Each of four rotor blades hangs on a link that lets it flap up and down and change pitch. Measure from the flap pin's axis, outward along the blade.

Inboard, the link hinges in a hub fork 10.2 mm wide on a 3 mm pin, with two flanged bushes, 4.5 mm outside, 5 long overall, flanges 0.75 thick. The fork's floor is 4.2 mm below the pin; it ends 10 mm outward and runs 5.5 mm inward. The link must stop on this floor at 4 degrees of droop and at 10 degrees up.

Outboard, the blade holder turns on two bushes of 5 mm bore, at 13 to 18 and 23 to 28 mm. It pulls outward on a 3 x 8 x 1 mm hardened washer whose inner face is at 31 mm.

The pull is 216 N. Drive torque bends the link sideways by up to 1.33 N m. Four a year; failure loses the machine.

Sideways bending decides the material and the build. A screw as spindle would be bent at its thread, so link and spindle are one piece of 42CrMo4, turned, with the flat faces milled. The spindle is 4.97 mm, 0.03 under the bushes. At its root 1.33 N m on 12 mm³ gives 110 MPa, and a 0.8 mm fillet eases the step.

An M3 thread, 8 mm deep in the spindle's end, holds the washer. It sees only the pull, 216 N on 5 mm², or 43 MPa, and ends well short of the root.

The body is 8.6 mm wide, which with two flanges leaves 0.1 mm of play in the fork. It is 7 mm high, so its underside meets the floor's outer edge at 4 degrees of droop. Behind the pin it carries on for 4.4 mm, and this tail meets the floor at 10 degrees up. Both stops thus come from the outline alone.

CAD program (FreeCAD, mm):

```python
"""Flap link. In one piece with the spindle on which the blade holder turns, so that no screw is bent"""

import math
import FreeCAD as App
import Part
from FreeCAD import Vector

BUSH_PLAY = 0.03
LEAD = 0.3  # lead-in chamfer
PITCH = {2: 0.4, 2.5: 0.45, 3: 0.5}
PITCH_BUSH = (5, 7, 5)
FLAP_BUSH = (3, 4.5, 5, 7.5, 0.75)
FLAP_R, DROOP, CONING = 12, 4, 3
FLAP_UP = DROOP + 2 * CONING  # a blade flaps as far above its coning angle as below it
HUB_L = 44
LINK_W, LINK_H, LINK_OUT = 8.6, 7, 12
LINK_TILT, LINK_RISE = math.radians(DROOP), math.radians(FLAP_UP)
HUB_FLOOR = -(LINK_H / 2 + (HUB_L / 2 - FLAP_R) * math.sin(LINK_TILT)) / math.cos(LINK_TILT)  # the droop stop
LINK_TAIL = (-HUB_FLOOR - LINK_H / 2 * math.cos(LINK_RISE)) / math.sin(LINK_RISE)  # meets the floor as the upper stop
SPINDLE_D, SPINDLE_END, SPINDLE_FILLET, SPINDLE_TAP = PITCH_BUSH[0] - BUSH_PLAY, 31, 0.8, 8


def drilled(shape, d, at, along, depth, point=False):
    """A hole from a point along a direction, with or without the drill's point."""
    shape = shape.cut(Part.makeCylinder(d / 2, depth, at, along))
    if point:
        shape = shape.cut(Part.makeCone(d / 2, 0, 0.3 * d, at + along * depth, along))
    return shape.removeSplitter()


def tapped(shape, d, at, along, depth):
    """A blind thread, drilled three pitches deeper."""
    shape = drilled(shape, d, at, along, depth)
    return drilled(shape, d - PITCH[d], at, along, depth + 3 * PITCH[d], point=True)


def rims(shape, d, centre):
    return [
        e
        for e in shape.Edges
        if isinstance(e.Curve, Part.Circle)
        and abs(e.Curve.Radius - d / 2) < 1e-3
        and (e.Curve.Center - centre).Length < 1e-3
    ]


def lead_in(shape, d, centre, size=LEAD):
    return shape.makeChamfer(size, rims(shape, d, centre))


SIDES = (-1, 1)

link = Part.makeBox(LINK_W, LINK_H, LINK_TAIL + LINK_OUT, Vector(-LINK_W / 2, -LINK_H / 2, -LINK_TAIL))
spindle = Part.makeCylinder(SPINDLE_D / 2, SPINDLE_END - LINK_OUT, Vector(0, 0, LINK_OUT))
link = link.fuse(spindle).removeSplitter()
link = link.makeFillet(SPINDLE_FILLET, rims(link, SPINDLE_D, Vector(0, 0, LINK_OUT)))
link = lead_in(link, SPINDLE_D, Vector(0, 0, SPINDLE_END))
link = drilled(link, FLAP_BUSH[1], Vector(-LINK_W / 2, 0, 0), Vector(1, 0, 0), LINK_W)
for s in SIDES:
    link = lead_in(link, FLAP_BUSH[1], Vector(s * LINK_W / 2, 0, 0))
link = tapped(link, 3, Vector(0, 0, SPINDLE_END), Vector(0, 0, -1), SPINDLE_TAP)

result = link
Part.show(result)
```
